Neighbouring 10 kV coils in a three-limb transformer come close to each other, and something must stand between them to stop a flashover.

The limbs are 200 mm apart and each coil is 188 across, which leaves 12 at the narrowest point. Take the middle of that gap as datum. The core's yokes close the window above and below, 320 apart. Each coil stands between end rings whose flats face those of the next coil, 3 apart, so the piece can be held there. Coils and rings are varnished together, and the piece can be varnished to a ring with them. Crosswise, the tank's walls are 150 away on each side.

Oil must still reach both coils, as they are cooled by it. The piece carries no load but has to pass a 75 kV impulse together with the oil. It stays in mineral oil at up to 100 °C for the transformer's life. There are two gaps in each transformer; plan for 300 pieces a year.

A flat sheet does this, cut from pressboard, which insulates well once it is soaked with oil.

It is 3 mm thick, to stand between the flats of the end rings without a fastener of its own. In the 12 gap that leaves 4.5 of oil on each side, so both coils are still cooled.

The width is 120. The coils are round and curve away from the sheet, so a discharge that goes round its edge has to cross about 21 + 3 + 21 = 45 instead of 12. The tank's walls are still 90 from the edges.

The height is 320, the full window. The coils can't see each other over the top or under the foot, and the yokes keep the sheet from moving up or down. The varnish that sticks it to an end ring keeps it from sliding out sideways. There are no holes, since each would be a way through.

CAD program (OpenSCAD, mm):

```openscad
// Phase barrier. The origin is midway between the coils, at the sheet's foot on the lower yoke; X points to a tank wall, Z up.

$fn = 96;

window_h = 320;
phase_barrier = [120, 3];

module make_phase_barrier() {
    translate([-phase_barrier[0] / 2, -phase_barrier[1] / 2, 0])
        cube([phase_barrier[0], phase_barrier[1], window_h]);
}

make_phase_barrier();
```
